- Fixed pivot for the stay that stops an outdoor cabinet door at 100° and holds it in wind. Eight per station, 1,200 a year, half for left-hand and half for right-hand doors.
- Datum: x from the hinge axis into the doorway, y inward from the wall face, z up from the base beam.
- The beam's top is flat from y 0 to 80. The door sill has an upright lip with its rear face at y 33, up to z 156.
- The stay turns on an M6 shoulder screw at x 120, y 90, seated at z 169. The door's earth wire ends on an M6 screw at x 120, y 120, at the same height.
- The shut door fills the space up to y 28 above the lip, and has a tab from x 195 on.
- 200 N at the edge of an 829 mm door, with the stay 106 mm from the hinge axis, pulls outward with 1.6 kN at z 171.

The stay pulls at the top of a post 169 mm high, so bending at its foot decides the section. 1.6 kN × 171 mm is 274 N m. A plate 90 × 10 mm has 1,500 mm³, which gives 183 MPa even if the sill's lip helps nothing. In S235 that would be 78% of yield; in S355 it is about half.

The plate is laser-cut and folded once into an L. Its upright stands against the back of the lip, so the pull presses it onto the sill, and it is welded there and to the beam. The arm reaches inward to y 132 and carries both screws. Their M6 threads go straight through its 10 mm.

Each pair of holes is repeated 25 mm to either side of the middle, so one part serves left and right doors. Placed with its middle at x 145, the bracket ends 5 mm short of the door's tab.

The part in CadQuery (millimetres):

```python
"""Stay bracket."""

import cadquery as cq

BOTH = (-1, 1)
SKID_H = 250
SHEET = 2
REBATE = 31
WALL_D = REBATE + SHEET
STAY_Y = 90
STAY_Z = 419
STAY_BRACKET = (90, 10)
STAY_HOLE_X = 25
STAY_BOND_Y = 120


def stay_bracket(back):
    """Stands on the base beam behind the sill's lip; tapped on both sides, it serves left and right doors.
    Here x counts from the bracket's middle, which stands 145 from the hinge axis; y and z are the brief's."""
    width, t = STAY_BRACKET
    z = STAY_Z - SKID_H
    end = STAY_BOND_Y + 12
    return (
        cq.Workplane("YZ")
        .polyline([(back, 0), (back + t, 0), (back + t, z - t), (end, z - t), (end, z), (back, z)])
        .close()
        .extrude(width / 2, both=True)
        .edges(cq.selectors.NearestToPointSelector((0, back + t, z - t)))
        .fillet(2 * t)
        .edges(cq.selectors.NearestToPointSelector((0, back, z)))
        .fillet(3 * t)
        .copyWorkplane(cq.Workplane("XY", origin=(0, 0, z)))
        .pushPoints([(s * STAY_HOLE_X, place) for s in BOTH for place in (STAY_Y, STAY_BOND_Y)])
        .hole(6, t)
    )


result = stay_bracket(WALL_D)
```
